A plate closes the motor room of a robot joint and holds the motor shaft's fixed bearing. Heights in mm from its seat in the housing, plus to the rear; angles from the side port.
- Housing: bore 109; M3 threads at radius 49.5, at 30°, 150°, 210° and 330°.
- Bearing 30 × 42 × 7 at 2 to 9, with thrust both ways; only its outer ring, beyond radius 19, may be touched. It goes in from the front.
- A cast cup stands on the plate at height 5, centred by its 80 bore, 2 deep. Its three M3 screws sit at radius 45.5, at 80°, 165° and 285°.
- Coil heads end at −1. A turning brake washer, 40 in diameter, starts at 11.
- Motor leads rise at 0°, from radius 38.8, and go up outside the cup.

Bearing and cup must share one axis, so both seats are turned on the same piece: a 42 mm bore for the bearing and a 79.97 mm land, 1.5 mm high, for the cup. The rim, 108.92 mm, drops into the housing with 0.04 mm of play all round.

The disc is 5 mm thick, but the bearing is 7 mm and sits further back. A hub therefore rises to 10.3 mm, which leaves 0.7 mm under the brake washer. Its lip, 1.3 mm thick with a 38 mm bore, stops the outer ring at the rear. A groove in front of the bearing takes a retaining ring, so thrust is held both ways.

At 0° an opening 26 mm wide runs from radius 33 out through the edge for the leads. Four clearance holes and three M3 threads complete it. 6061 turns and mills well and is light.

CAD program (FreeCAD, mm):

```python
"""Large rear plate. Its seat in the housing is at z = 3, so z is the brief's height plus 3; +z points to the rear, +x to the side port."""

import math
import FreeCAD as App
import Part
from FreeCAD import Vector

SLIP = 0.015  # off a pilot
SPIGOT_PLAY = 0.04  # off a spigot in a housing's bore
LEAD_IN = 0.5
CLEAR_D = {3: 3.4}

bore, deck, deck_screws = 54.5, 3, 49.5
# frameless motor and hollow shaft
bearing = (15, 21)
# brake, encoders and board
pilot, skirt = 40, 42.3
cable_way = (33, 26)

DECK_ANGLES = (30, 150, 210, 330)
REAR_PLATE = 5
SPIRAL_RING = dict(thick=0.8, depth=0.5, play=0.05)
REAR = dict(bearing=-3, land=1.5, lip=4, hub=5.3)
CARRIER = dict(feet=(80, 165, 285))


def polar(r, angle):
    return r * math.cos(math.radians(angle)), r * math.sin(math.radians(angle))


def rear(height=0.0):
    return deck + REAR_PLATE + height


def chamfered(profile):
    """The corners of a profile of (r, z) or (r, z, chamfer)."""
    corners = []
    for k, (r, z, *size) in enumerate(profile):
        for other in (profile[k - 1], profile[(k + 1) % len(profile)]) if size else ():
            share = size[0] / math.dist((r, z), other[:2])
            corners.append((r + (other[0] - r) * share, z + (other[1] - z) * share))
        if not size:
            corners.append((r, z))
    return corners


def section(profile):
    """A half section, to be revolved about z."""
    points = [Vector(-r, 0, z) for r, z in chamfered(profile)]
    return Part.Face(Part.makePolygon(points + points[:1]))


def drill(r, angles, d):
    """Through holes in the plate, on a circle."""
    return [Part.makeCylinder(d / 2, REAR_PLATE + 0.2, Vector(*polar(r, a), deck - 0.1)) for a in angles]


def rear_plate_profile():
    """The fixed bearing's seat and lip, and the land that centres the carrier."""
    outer, spigot, land = bearing[1], bore - SPIGOT_PLAY, rear(REAR["land"])
    return [
        (outer, deck, 0.3),
        (spigot, deck, LEAD_IN),
        (spigot, rear(), 0.3),
        (pilot - SLIP, rear()),
        (pilot - SLIP, land, 0.3),
        (outer + 3, land),
        (outer + 2.5, rear(REAR["hub"]), 0.3),
        (outer - 2, rear(REAR["hub"])),
        (outer - 2, rear(REAR["lip"])),
        (outer, rear(REAR["lip"])),
    ]


def plate_groove():
    high = rear(REAR["bearing"])
    low = high - SPIRAL_RING["thick"] - SPIRAL_RING["play"]
    return Part.makeCylinder(bearing[1] + SPIRAL_RING["depth"], high - low, Vector(0, 0, low))


def cable_opening():
    root, width = cable_way
    box = Part.makeBox(40, width, REAR_PLATE + REAR["land"] + 2, Vector(root, -width / 2, deck - 1))
    corners = [e for e in box.Edges if e.BoundBox.ZLength > 1 and abs(e.CenterOfMass.x - root) < 0.01]
    return box.makeFillet(6, corners)


part = section(rear_plate_profile()).revolve(Vector(0, 0, 0), Vector(0, 0, 1), 360)
part = part.cut(plate_groove())
part = part.cut(cable_opening())
for hole in drill(deck_screws, DECK_ANGLES, CLEAR_D[3]) + drill(skirt + 3.2, CARRIER["feet"], 3):
    part = part.cut(hole)

result = part
Part.show(result)
```
